This part closes the outer end of a solenoid's oil-filled pressure tube. Positions are in mm outward from the tube's end face.

- The tube is 22 outside and 19.3 inside, non-magnetic, with a register 20.54 in diameter and 1 deep in its end. The joint must be permanent and tight.
- A 19.14 armature slides across the joint, as far out as 19.8.
- Behind it rests the 8.5 head of a hand-override pin, from 19.8 to 21.8. The pin's 5.95 shank, with an O-ring, runs out to 35.5.
- A coil with a 22.5 bore slides over the part and ends at 15.5.
- A coil nut, M20 x 1.5, has its thread from 25 to 36.5 and a 22.4 bore below that.
- Magnetic flux passes from a frame at 11.2 to 14 into the armature.
- Oil surges to 105 bar.
- 40,000 a year.

The plug must hold pressure and also carry flux to the armature, so it is ferritic stainless 430, turned from bar and welded to the tube. A 20.5 mm pilot, 1 mm long, centres it in the register.

The cup continues the tube's 19.3 mm bore. Because the armature crosses the joint, the cup is first bored to 18.8 mm and finished together with the tube after welding. The finishing cut stops at 20.8 mm, 1 mm beyond the armature's last position, and leaves a short step before the floor at 21.8 mm. The 1.35 mm wall sees 10.5 × 20.65 / 2.7 = 80 MPa at 105 bar.

The floor seats the override pin's head. Its 6 mm hole flares to 7 mm at the inside, to lead the O-ring in.

Outside, the 22 mm diameter runs to 24 mm. A 2.5 mm relief follows, then 9 mm of M20 x 1.5 thread, all of it within the nut's thread.

The part in OpenSCAD (millimetres):

```openscad
// End plug.

$fn = 96;

STROKE = 2.5;
TUBE_D = 22;
TUBE_BORE = 19.3;
ROUGH_BORE = 18.8;  // the bore is finished after tube and end plug are welded
TUBE_L = 19;
PILOT_D = 20.5;
PILOT_L = 1;
BORE_END = 1;
POLE_X = 22;
POLE_L = 32;
SPIGOT_L = 12;
EDGE = 0.25;
ARMATURE_X = POLE_X + POLE_L + STROKE;
ARMATURE_L = 21;
IDLE = STROKE + 0.8;  // room behind the idle armature, so that the working one always seats
OVERRIDE_X = ARMATURE_X + ARMATURE_L + IDLE;
OVERRIDE_HOLE = 6;
HEAD_T = 2;
PLUG_X = POLE_X + POLE_L - SPIGOT_L + TUBE_L;
PLUG_L = 35.5;
CUP_L = OVERRIDE_X + HEAD_T - PLUG_X;
NUT_THREAD = 20;
NUT_THREAD_L = 9;
RELIEF_W = 2.5;
RELIEF_D = 17.8;

function slope(length, degrees) = length * tan(degrees);

// Revolves a half section of (radius, z) points about z.
module turned(points) {
    rotate_extrude()
        polygon(points);
}

module plug() {
    r = NUT_THREAD / 2;
    thread = PLUG_L - NUT_THREAD_L;

    turned([
        [TUBE_BORE / 2, -PILOT_L],
        [PILOT_D / 2 - EDGE, -PILOT_L],
        [PILOT_D / 2, EDGE - PILOT_L],
        [PILOT_D / 2, 0],
        [TUBE_D / 2, 0],
        [TUBE_D / 2, thread - RELIEF_W],
        [RELIEF_D / 2, thread - RELIEF_W],
        [RELIEF_D / 2, thread],
        [r, thread],
        [r, PLUG_L - 1],
        [r - 1, PLUG_L],
        [OVERRIDE_HOLE / 2, PLUG_L],
        [OVERRIDE_HOLE / 2, CUP_L + slope(0.5, 60)],
        [OVERRIDE_HOLE / 2 + 0.5, CUP_L],
        [ROUGH_BORE / 2, CUP_L],
        [ROUGH_BORE / 2, CUP_L - BORE_END],
        [TUBE_BORE / 2, CUP_L - BORE_END]
    ]);
}

plug();
```
